A plastic box with a backup battery is screwed to the back of a 4 mm steel panel, and the joint must keep out splashes and dust to IP54. Design the seal between them, for 300 boxes a year. The box's rim measures 65 × 115 mm with 6 mm corner radii and 2.5 mm walls. From the centre, four M4 screws stand at x ±26.5 and y ±51.5 mm, in bosses 10 mm across that are level with the rim. The panel has a window of 38 × 78 mm in the middle, through which the battery is changed, and this must stay free.

Four small screws have to close the joint, so the seal must be soft. It is cut from 1 mm NBR sheet, which needs only a simple knife.

The outline follows the rim, 65 × 115 mm with 6 mm corners, so the gasket is placed by eye and by its four 4.5 mm holes. The opening is 57 × 91 mm. Along the sides that leaves a band 4 mm wide, which covers the 2.5 mm wall with some room for misplacement. Only the rubber under the wall and the bosses is squeezed, so the area that the screws must load is small.

At the ends the band is 12 mm wide, because the screws pass through it there. Each hole has 3.75 mm of rubber toward the inside and the same toward the outside, so water cannot creep past a screw. The window stays clear by more than 6 mm on every side.

CAD program (FreeCAD, mm):

```python
"""Battery box gasket."""

import FreeCAD as App
import Part
from FreeCAD import Vector

GASKET_T = 1
TRAY_W = 65
TRAY_L = 115
TRAY_SPOTS = [(i * (TRAY_W / 2 - 6), j * (TRAY_L / 2 - 6)) for i in (-1, 1) for j in (-1, 1)]
CLEAR = {3: 3.4, 4: 4.5, 5: 5.5, 6: 6.6, 8: 9, 10: 11, 12: 13.5, 16: 18}


def rounded(w, h, r):
    plate = Part.makeBox(w, h, GASKET_T, Vector(-w / 2, -h / 2, 0))
    corners = [e for e in plate.Edges if e.BoundBox.ZLength > GASKET_T / 2]
    return plate.makeFillet(r, corners)


def pierced(shape, spots, d):
    return shape.cut([Part.makeCylinder(d / 2, GASKET_T, Vector(x, y, 0)) for x, y in spots])


gasket = pierced(rounded(TRAY_W, TRAY_L, 6), TRAY_SPOTS, CLEAR[4])
gasket = gasket.cut(rounded(TRAY_W - 8, TRAY_L - 24, 4))

result = gasket
Part.show(result)
```
